A wearer frees the wrist of a prosthetic hand by sliding this knob back with the thumb of the other hand. The knob moves a locking pin that lies inside the wrist's collar. Distances are from the pin's axis, outward.
- Pin: 4.92 mm across, with an M2.5 thread right through it, square to its axis.
- Collar: its outside lies at 6.5 mm. The knob passes through a slot 3.8 mm wide and 6.8 mm long, whose rear end stops it after 3 mm of travel.
- The pin's spring resists with 3 to 7 N.
- A shirt sleeve slides over the collar, so keep within 4 mm of its surface.
- The thread must not stand out of the pin's far side.
- Exposed to rain, sweat and knocks.
- Quantity: 120 a year.

The knob is a small shouldered screw with a head for the thumb. Stainless 303 turns, threads and knurls in one chucking. Its sulphur lets sweat spot it sooner than 304, so it is passivated after turning and should be wiped dry.

The M2.5 stem is 4.6 mm long, just under the pin's 4.92 mm, so nothing protrudes. Its first 1.3 mm is relieved to 1.9 mm diameter: the thread can run out there, and the shoulder pulls up tight against the pin. Tightened by finger alone it could work loose with knocks, so the thread is set with locking compound.

The neck is 3.4 mm across and has 0.2 mm a side in the slot. It is 4.4 mm long, which puts the head's underside at 6.86 mm, about 0.4 mm clear of the collar. The head is 7 mm across, wider than the slot, and 2.4 mm thick. It stands 2.8 mm above the collar, enough for a thumb and within the sleeve's limit. Left sharp, its two rims would catch the sleeve and bite the thumb, so each has a 0.4 mm chamfer. That leaves 1.6 mm between them for the knurl.

CAD program (CadQuery, mm):

```python
"""Detent knob. Screwed into the detent pin by its knurled head; a thumb slides it back to free the wrist.

The origin lies on the pin's surface, 2.46 mm out from its axis, and Z points into the pin. Thread and knurl are not drawn."""

import cadquery as cq

KNOB_THREAD = 4.6
KNOB_RELIEF = (1.9, 1.3)
KNOB_NECK = (3.4, 4.4)
KNOB_HEAD = (7, 2.4)
HEAD_EDGE = 0.4  # chamfer on both rims, for thumb and sleeve
LEAD_IN = 0.3

thread = (
    cq.Workplane("XY", origin=(0, 0, KNOB_RELIEF[1]))
    .circle(2.5 / 2)
    .extrude(KNOB_THREAD - KNOB_RELIEF[1])
    .faces(">Z")
    .edges()
    .chamfer(LEAD_IN)
)
relief = cq.Workplane("XY").circle(KNOB_RELIEF[0] / 2).extrude(KNOB_RELIEF[1])
neck = cq.Workplane("XY").circle(KNOB_NECK[0] / 2).extrude(-KNOB_NECK[1])
head = (
    cq.Workplane("XY", origin=(0, 0, -KNOB_NECK[1]))
    .circle(KNOB_HEAD[0] / 2)
    .extrude(-KNOB_HEAD[1])
    .edges("%CIRCLE")
    .chamfer(HEAD_EDGE)
)

result = thread.union(relief).union(neck).union(head)
```
